Design a cover for two backup cells on the rear of a robot's base. A dealer opens it every year or two and swaps the cells one at a time.

The centre of the cells on the flat steel plate is the origin. Each cell is 14.5 across and 50.5 long. They lie level, one above the other, 21.2 mm apart, and their leads go through a 30 x 14 window in the plate at the origin. Threads for the cover: M3 at 32 mm to each side, in sheet only 2 mm thick.

Neighbours on the plate are screw heads that begin 39 mm to each side, and two air unions with 12 mm hexagons, a flat on top, centred 29 mm below and 20 mm to each side. The plate ends 23.8 mm above. The arm swings past behind the base, so stay within 22 mm of the plate. A 2 mm sponge gasket, to be squeezed to 1.3, lies under the cover. Dust and splashes; 150 a year.

Few pieces and light loads point to printing, so the cover is PA12 from the powder bed, painted white, with no mould to pay for.

It measures 73 x 44 x 18.4 mm. The room inside, 55 x 36 x 15.9, holds both cells with 0.3 mm to spare across them and 4.5 mm along them for the leads. The roof is 2.5 mm thick. Keeping it this flat matters because the arm passes close behind.

Two short ribs stand between the cells near their ends and keep them apart. The cells lie against the roof, 1.4 mm off the plate, so the gasket presses them into place and they don't rattle.

A skirt 1.1 mm wide and 1.3 mm high runs round the edge and stands on the plate. It sets the gasket's squeeze at the 0.1 N m that the screws get, and hides the sponge. They must not be turned harder: at 1 N m each head would press on the PA12 with some 110 MPa, over twice what it bears.

The end walls are 9 mm thick to take the two screws. Their heads sit deep, 6 mm above the plate, so short M3 x 8 screws do.

The part in build123d (millimetres):

```python
"""Battery cover. Its skirt stands on the rear plate; the gasket inside it also presses the cells against the roof."""

from typing import NamedTuple
from build123d import *

DOWN = (0, 0, -1)
ON_TOP, BELOW = (Align.CENTER, Align.CENTER, Align.MIN), (Align.CENTER, Align.CENTER, Align.MAX)
CUT = Mode.SUBTRACT


def at_z(z, points):
    return [(x, y, z) for x, y in points]


def facing(origin, z_dir, x_dir=None):
    return Plane(origin, x_dir=x_dir, z_dir=z_dir).location


PITCH = {2: 0.4, 2.5: 0.45, 3: 0.5, 4: 0.7, 5: 0.8, 12: 1}
CLEARANCE = {2: 2.3, 2.5: 2.9, 3: 3.4, 4: 4.5, 5: 5.5, 8: 9}
SKIRT = 1.1
SPONGE_GAP = 1.3


class Holes(NamedTuple):
    """A pattern of equal holes that start at the spots and run along into."""
    kind: str
    spots: list
    into: tuple
    d: float
    depth: float
    through: bool = False
    head: tuple = None  # counterbore: diameter, depth
    lead: float = 0  # lead-in chamfer or countersink, a side


def cleared(spots, into, screw, depth, **more):
    return Holes("drill", spots, into, CLEARANCE[screw], depth, through=True, **more)


def drill(patterns):
    """Cuts hole patterns into the part that is being built."""
    for h in patterns:
        with Locations(*[facing(spot, -Vector(h.into)) for spot in h.spots]):
            Cylinder(h.d / 2, h.depth, align=BELOW, mode=CUT)
            if h.kind == "tap" and not h.through:
                Cylinder((h.d - PITCH[h.d]) / 2, h.depth + 2 * PITCH[h.d], align=BELOW, mode=CUT)
            if h.kind == "ream" and not h.through:
                Cylinder(h.d / 2 - 0.1, h.depth + 0.6, align=BELOW, mode=CUT)
            if h.head:
                Cylinder(h.head[0] / 2, h.head[1], align=BELOW, mode=CUT)
            if h.lead:
                Cone(h.d / 2, h.d / 2 + h.lead, h.lead, align=BELOW, mode=CUT)


CELL = (14.5, 50.5)
CELL_PITCH = 21.2
CELL_COVER, CELL_ROOM, CELL_SCREWS, CELL_SCREW_SEAT = (73, 44, 18.4), (55, 36, 15.9), [(-32, 0), (32, 0)], 6


def cell_cover_outline(inset=0.0):
    with BuildSketch() as outline:
        RectangleRounded(CELL_COVER[0] - 2 * inset, CELL_COVER[1] - 2 * inset, 5 - inset)
    return outline.sketch


with BuildPart() as cover:
    extrude(cell_cover_outline(), amount=CELL_COVER[2])
    fillet(cover.edges().group_by(Axis.Z)[-1], 1)
    extrude(cell_cover_outline(SKIRT), amount=SPONGE_GAP, mode=CUT)
    Box(*CELL_ROOM, align=ON_TOP, mode=CUT)
    with Locations(*[(side * (CELL[1] / 2 - 2), 0, CELL_ROOM[2]) for side in (1, -1)]):
        Box(3, CELL_PITCH - CELL[0] - 0.3, 10, align=BELOW)
    drill([cleared(at_z(CELL_COVER[2], CELL_SCREWS), DOWN, 3, CELL_COVER[2], head=(6.2, CELL_COVER[2] - CELL_SCREW_SEAT))])

result = cover.part
```
